- Gives a light classroom robot car its grip on table tops and smooth floors.
- Rim it stretches over: Ø35, 12 mm wide, with a ridge in the middle 7.2 mm wide and 0.6 mm high.
- The axle runs 23 mm above the floor.
- Drive: 0.067 N·m at most, or 2.9 N at the tread.
- Weight on the wheel is about 1 N in use, and up to 55 N when a child leans on the car.
- It must go on without glue and stay on when the wheel is pulled off its shaft by hand.
- The same piece serves left and right; 10,000 a year.

TPE can be injection moulded like the other plastics, needs no curing, and grips smooth floors. The outside is 46 mm, twice the axle's height.

The bore is moulded at 34.2 mm. On the 35 mm rim it stretches by 2.3 %, which holds it without glue. Two side walls, 2.4 mm thick at the bore, sit either side of the rim's ridge, so the tyre cannot walk off.

Between them the tyre is hollow under a 2.7 mm tread. This saves material and avoids a thick ring that would cool slowly. It does leave an undercut: the warm tyre is stripped over a core 40.6 mm across, a stretch of 19 %, which TPE allows.

Thirty chevron grooves, 0.9 mm deep, leave 1.8 mm of tread under them. Slides round the tread form them. The section is symmetrical, so one mould serves both wheels.

CAD program (FreeCAD, mm):

```python
"""Tyre."""

import math

import FreeCAD as App
import Part
from FreeCAD import Vector

TYRE_D = 46
TYRE_W = 12
GROOVES, GROOVE_W, GROOVE_DEEP, CHEVRON = 30, 1.6, 0.9, 2.8
GROOVE_PHASE = 7
RIM_D = 35
BEAD_W, TREAD_T = 2.4, 2.7  # the tyre is hollow between its side walls
RIDGE_W = TYRE_W - 2 * BEAD_W
TYRE_STRETCH = 0.8  # the bore is moulded this much under the rim

half, bore, hollow = TYRE_W / 2, (RIM_D - TYRE_STRETCH) / 2, TYRE_D / 2 - TREAD_T
run = CHEVRON * (half + 0.5) / half
tip, tail = CHEVRON / 2, CHEVRON / 2 - run

side = [
    (hollow, RIDGE_W / 2 - 1),
    (hollow - 1, RIDGE_W / 2),
    (bore, RIDGE_W / 2),
    (bore + 0.03, half - 0.6),
    (RIM_D / 2, half),
    (TYRE_D / 2, half),
]
points = [Vector(r, 0, z) for r, z in side] + [Vector(r, 0, -z) for r, z in reversed(side)]
profile = Part.Face(Part.makePolygon(points + points[:1]))
tyre = profile.revolve(Vector(0, 0, 0), Vector(0, 0, 1), 360)


def chevron(x, w):
    """Outline of a groove at height x, w to each side of its middle line."""
    outline = [
        Vector(x, tail - w, -half - 0.5),
        Vector(x, tail + w, -half - 0.5),
        Vector(x, tip + w, 0),
        Vector(x, tail + w, half + 0.5),
        Vector(x, tail - w, half + 0.5),
        Vector(x, tip - w, 0),
    ]
    return Part.makePolygon(outline + outline[:1])


w = GROOVE_W / 2
floor = TYRE_D / 2 - GROOVE_DEEP
height = GROOVE_DEEP + 0.5
# the walls lean out by 12 degrees, measured square to the slanting sides
flare = height * math.tan(math.radians(12)) * math.hypot(run, half + 0.5) / (half + 0.5)
groove = Part.makeLoft([chevron(floor, w), chevron(floor + height, w + flare)], True, True)

grooves = [
    groove.rotated(Vector(0, 0, 0), Vector(0, 0, 1), GROOVE_PHASE + i * 360 / GROOVES)
    for i in range(GROOVES)
]

result = tyre.cut(grooves).removeSplitter()
Part.show(result)
```
